A robot's leg post slides up and down in a guide and must not turn when the wheel below is steered. This key stops it.

Datum: the post's axis, and the guide's underside z = 0.

- Post: hard-anodised aluminium, 65 mm outside, with a lengthwise keyway 10.15 mm wide whose floor is 29.2 mm from the axis.
- Guide: a slot 10.0 mm wide with its floor 41.4 mm from the axis, open from z = 3 to z = 30. Its outer wall can be drilled.
- Above the guide there is free height up to z = 140.
- Steering torque 40 Nm, and 51 Nm in an emergency stop.
- The post moves at 8 mm/s, in dust and rain, and is not greased in season.
- 36 a year.

The key's flanks reach only about 2.7 mm into the post, so its length decides the pressure. Forty newton-metres at a radius of 31 mm is 1.3 kN. A key as tall as the guide would put well over 15 MPa on the anodised flank. I make it 63 mm long, so it stands up out of the guide, and get 150 mm²: 9 MPa, and 11 in a stop. These are means: a load spread so evenly would bend the free 36 mm aside by about 0.05 mm, so a new key bears harder near the guide until the bronze has worn in.

Phosphor bronze runs on the hard coating with little oil and wears before the post does. It is milled from flat bar, 9.98 mm wide and 12 mm high, which fits the slot closely and leaves 0.2 mm over the keyway's floor.

A notch near each end, 3 mm long and 5 mm deep, takes an oiled felt that wipes grit from the keyway. Two M5 threads in the lower part take screws through the guide's wall.

The part in build123d (millimetres):

```python
"""Guide key."""

from functools import cache
from build123d import *

KEY = (9.98, 12, 63)
KEY_Z = 3
KEY_SCREW_Z = (14, 24)
FELT, FELT_DEEP = (10.5, 5.5, 3), 5  # an oiled wiper near each end of the key
FELT_Z = (2, KEY[2] - 2 - FELT[2])
CUT = Mode.SUBTRACT


def facing(origin, way, across=None):
    """A place whose z points the given way."""
    return Plane(origin, x_dir=across, z_dir=way).location


@cache
def make_guide_key():
    """Screwed into the guide's slot, it runs in the post's keyway and takes the steering reaction. Its face y = 0 is toward the post, 29.4 from the axis; its end z = 0 is 3 above the guide's underside"""
    with BuildPart() as key:
        Box(*KEY, align=(Align.CENTER, Align.MIN, Align.MIN))
        fillet(key.edges().filter_by(Axis.Y), 1)
        with Locations(*[(0, 0, z) for z in FELT_Z]):
            Box(FELT[0], FELT_DEEP, FELT[2], align=(Align.CENTER, Align.MIN, Align.MIN), mode=CUT)
        with Locations(*[facing((0, 0, z - KEY_Z), (0, 1, 0)) for z in KEY_SCREW_Z]):
            Hole(2.5)
    return key.part


result = make_guide_key()
```
